Turning ring with which a hiker sets a bearing on a compass, by feel. Datum: case axis, case underside z = 0; mm.

- It runs in a bore of R25.75 on a ledge at z 12.0, R25 to 25.75. A 0.7 mm wire ring, sprung into the bore at R25.65, z 13.2, must keep it from lifting out.
- It carries a clear disc of R23.3, 1 thick, underside at z 14.5, with a slot 2.1 wide and 0.6 deep in its edge. The disc's line must match a click.
- A leaf spring at R23.1 to 24.7 presses up from below with about 0.4 to 1.4 N. Its nose has a radius of 0.8.
- Steps of 5° or less, all round, with no end stop.
- A sight arm rests on it at z 16.5; the lid leaves R25.4 there.
- Brass look, low cost, gloved fingers.
- 200,000 a year.

Cost rules out turned brass, so the ring is moulded in ABS and plated with copper, then brass. The bright nickel that usually lies between them must be left out: it is magnetic, turns with the ring and could pull the needle off north.

The underside has 120 vee notches, 0.95 mm wide and 0.35 mm deep, so each click is 3°. They run right out through the rim, so the spring's nose drops in wherever the ring lies in its play. Being open at both ends, they also leave the mould cleanly.

A bead of R25.55 guides the ring in its bore with 0.2 mm of play. Its top slopes at 45°: lifting the ring pushes the wire deeper into its groove instead of out.

The disc goes in from below against a lip with a 45.4 mm opening. A 2 mm key under the lip ties its line to the notches. Across the top run 120 shallow flutes for grip. The gate sits on a flat 0.3 mm inside the bead, so its stub can't rub in the bore.

The part in CadQuery (millimetres):

```python
"""Bezel."""

from math import radians, tan
import cadquery as cq

DRAFT = 1
SLOPE = tan(radians(DRAFT))
GLUE = 0.1
BEZEL_R, BEZEL_OPENING, BEZEL_Z, BEZEL_TOP = 25, 45.4, 12.2, 16.5
SERRATIONS, SERRATION_W, SERRATION_DEPTH = 120, 1.15, 0.15
BEAD_R, BEAD_Z, BEAD_TOP, GATE_FLAT = 25.55, 12.6, 12.8, 0.3
CLICKS, CLICK_DEPTH, CLICK_W, CLICK_L = 120, 0.35, 0.95, 3
WINDOW_R, WINDOW_T, WINDOW_Z = 23.3, 1, 14.5
KEY_W = 2
WINDOW_KEY = 0.6

bore_r, seat = WINDOW_R + GLUE, WINDOW_Z + WINDOW_T
serration = (
    cq.Workplane("YZ")
    .moveTo(-SERRATION_W / 2, SERRATION_DEPTH)
    .threePointArc((0, 0), (SERRATION_W / 2, SERRATION_DEPTH))
    .lineTo(0, 1)
    .close()
    .extrude(1.3, both=True)
    .val()
)
notch = (
    cq.Workplane("YZ")
    .polyline([(-CLICK_W / 2, 0), (CLICK_W / 2, 0), (0, CLICK_DEPTH)])
    .close()
    .extrude(CLICK_L)
    .val()
)
bezel = (
    cq.Workplane("XZ")
    .polyline([
        (bore_r + (seat - BEZEL_Z) * SLOPE, BEZEL_Z), (BEAD_R - 0.2, BEZEL_Z), (BEAD_R, BEAD_Z), (BEAD_R, BEAD_TOP),
        (BEZEL_R, BEAD_TOP + BEAD_R - BEZEL_R), (BEZEL_R, BEZEL_TOP), (BEZEL_OPENING / 2, BEZEL_TOP),
        (BEZEL_OPENING / 2, seat), (bore_r, seat),
    ])
    .close()
    .revolve(360, (0, 0, 0), (0, 1, 0))
    .faces(">Z")
    .edges(cq.selectors.RadiusNthSelector(-1))
    .fillet(1)
)
serrations = (
    cq.Workplane("XY", origin=(0, 0, BEZEL_TOP - SERRATION_DEPTH))
    .polarArray(BEZEL_R - 1.2, 0, 360, SERRATIONS)
    .eachpoint(lambda loc: serration.moved(loc), True)
)
bezel = bezel.cut(serrations)
# notches for the click spring run right out under the bead, so that its hump drops in wherever the bezel lies in its play
notches = (
    cq.Workplane("XY", origin=(0, 0, BEZEL_Z))
    .polarArray(bore_r - 0.5, 0, 360, CLICKS)
    .eachpoint(lambda loc: notch.moved(loc), True)
)
bezel = bezel.cut(notches)
# a flat keeps the gate's stub off the case's bore; the window's key stands under the lip
gate_flat = (
    cq.Workplane("YZ", origin=(BEAD_R - GATE_FLAT, 0, 0))
    .rect(2 * BEAD_R, 2 * BEAD_R)
    .extrude(1)
)
key = (
    cq.Workplane("XY", origin=(-bore_r, 0, WINDOW_Z))
    .box(2 * WINDOW_KEY, KEY_W, WINDOW_T, centered=(True, True, False))
)
bezel = bezel.cut(gate_flat).union(key)

result = bezel
```
